A robot's elbow has a long cover on each cheek, one over a belt and one over cables. Both cheeks have the same outline and screw places, seen from one side. Each joint needs a seal to IP54 against coolant mist, and survives repeated opening.

From the elbow axis, (rear, up) in mm:

- Edge: radius 64 about (0, 0) at the top and 55 about (25, −166) at the bottom; straight behind, and hollow in front to a radius of 301 about (−335, −150)
- M4 screws at (−51, 25), (−42, −56), (−27, −126), (−10, −199), (70, −185), (68, −111), (61, −35) and (46, 35)
- Rims: 12 mm wide on the cheek, about 4 mm on the cover
- Fitted gap 0.8 mm
- 800 a year for both sides

The two joints differ only in hand, and a flat seal can be turned over. One shape therefore serves both sides, and a fitter cannot pick the wrong one.

It is cut from 1 mm NBR sheet, which stands coolant and grease, and is pressed to 0.8 mm. The band follows the edge, hollow front included, and is 6.4 mm wide, starting 0.6 mm inside the cover's edge. It is wider than the cover's rim, so a seal that slips a little while the cover is held up by hand still closes the joint.

Eight holes of 4.5 mm pass the screws. The rubber widens inward round each to keep 3.5 mm beyond the hole; toward the outer edge at least 3.3 mm is left. The screws also hold the gasket in place, so it needs no glue and comes away clean at service.

The model, in build123d:

```python
"""Elbow gasket: x to the rear and y up, with the elbow axis at (0, 590); z is its thickness."""

import math
from collections import namedtuple
from functools import cache
from build123d import *

UPPER_ARM = 590  # from the origin, on the shoulder's axis 2, up to the elbow's axis 3
GASKET = 1
CLEARANCE = {3: 3.4, 4: 4.5, 5: 5.5, 6: 6.6, 8: 9, 12: 14}
BAY = (25, 424)  # centre of the cover's lower end, over the motor of axis 3
ELBOW_COVER = [(0, UPPER_ARM, 64), (-335, 440, -301), (*BAY, 55)]
ELBOW_COVER_SCREWS = [(-51, 615), (-42, 534), (-27, 464), (-10, 391), (70, 405), (68, 479), (61, 555), (46, 625)]
Site = namedtuple("Site", "origin u v way")  # a face to work from: its two directions, and the way out of the metal
X, Y, Z = Vector(1, 0, 0), Vector(0, 1, 0), Vector(0, 0, 1)


def site(way, level=0):
    """A face square to an axis. Places on it are (y, z), (x, z) or (x, y)."""
    u, v, w = {"X": (Y, Z, X), "Y": (X, Z, Y), "Z": (X, Y, Z)}[way[1]]
    return Site(w * level, u, v, w if way[0] == "+" else -w)


def at(s, u=0, v=0, h=0):
    return s.origin + s.u * u + s.v * v + s.way * h


def spot(s, u=0, v=0, h=0):
    return Plane(at(s, u, v, h), x_dir=s.u, z_dir=s.way).location


def hull(circles):
    """The outline of a band drawn taut round all these circles."""
    ways = [(math.cos(math.radians(a)), math.sin(math.radians(a))) for a in range(2, 360, 5)]
    return list(dict.fromkeys(max(circles, key=lambda c: c[0] * u + c[1] * v + c[2]) for u, v in ways))


def arcs(outline, inset=0):
    """The outline moved in by inset, as (start, middle, end, centre, radius) for each corner; straight lines join them."""
    ways = []
    for a, b in zip(outline, outline[1:] + outline):
        ways.append(math.atan2(b[1] - a[1], b[0] - a[0]) - math.asin((b[2] - a[2]) / math.dist(a[:2], b[:2])))
    out = []
    for (u, v, r), come, go in zip(outline, ways[-1:] + ways, ways):
        turn = (go - come) % math.tau if r > 0 else -((come - go) % math.tau) if r < 0 else (go - come + math.pi) % math.tau - math.pi
        sharp = r == 0 or 0 < r <= inset
        reach = (r - inset) / (math.cos(turn / 2) if sharp else 1)
        turns = [come + turn / 2] * 3 if sharp else [come, come + turn / 2, go]
        out.append((*((u + reach * math.sin(a), v - reach * math.cos(a)) for a in turns), (u, v), 0 if sharp else r - inset))
    return out


def loop(s, outline, h=0, inset=0):
    if len(outline) == 1:
        return Wire.make_circle(outline[0][2] - inset, Plane(spot(s, *outline[0][:2], h)))
    corners, edges = arcs(outline, inset), []
    for (a, m, b, _, r), after in zip(corners, corners[1:] + corners):
        if r:
            edges.append(Edge.make_three_point_arc(at(s, *a, h), at(s, *m, h), at(s, *b, h)))
        edges.append(Edge.make_line(at(s, *b, h), at(s, *after[0], h)))
    return Wire(edges)


def inset_outline(outline, inset):
    return [(u, v, r - inset) for u, v, r in outline]


NICHE_WALL = 4


def niche_boss(niche, screws):
    """For covers with recesses (niches) in their rim, which this one lacks: the wall round a niche runs into the boss of the nearest screw."""
    nearest = min(screws, key=lambda p: math.dist(p, niche[0][:2]))
    return hull([*inset_outline(niche, -NICHE_WALL), (*nearest, 7)])


TOP = site("+Z")


def gasket(outline, band, screws, m, niches=()):
    with BuildPart() as seal:
        with BuildSketch(mode=Mode.PRIVATE) as window:
            add(Face(loop(TOP, outline, inset=band)))
            with Locations(screws):
                Circle(CLEARANCE[m] / 2 + 3.5, mode=Mode.SUBTRACT)
            for niche in niches:
                add(Face(loop(TOP, niche_boss(niche, screws))), mode=Mode.SUBTRACT)
        with BuildSketch():
            add(Face(loop(TOP, outline, inset=0.6)))
            add(window.sketch, mode=Mode.SUBTRACT)
            with Locations(screws):
                Circle(CLEARANCE[m] / 2, mode=Mode.SUBTRACT)
        extrude(amount=GASKET)
    return seal.part


@cache
def make_elbow_gasket():
    return gasket(ELBOW_COVER, 7, ELBOW_COVER_SCREWS, 4)


result = make_elbow_gasket()
```
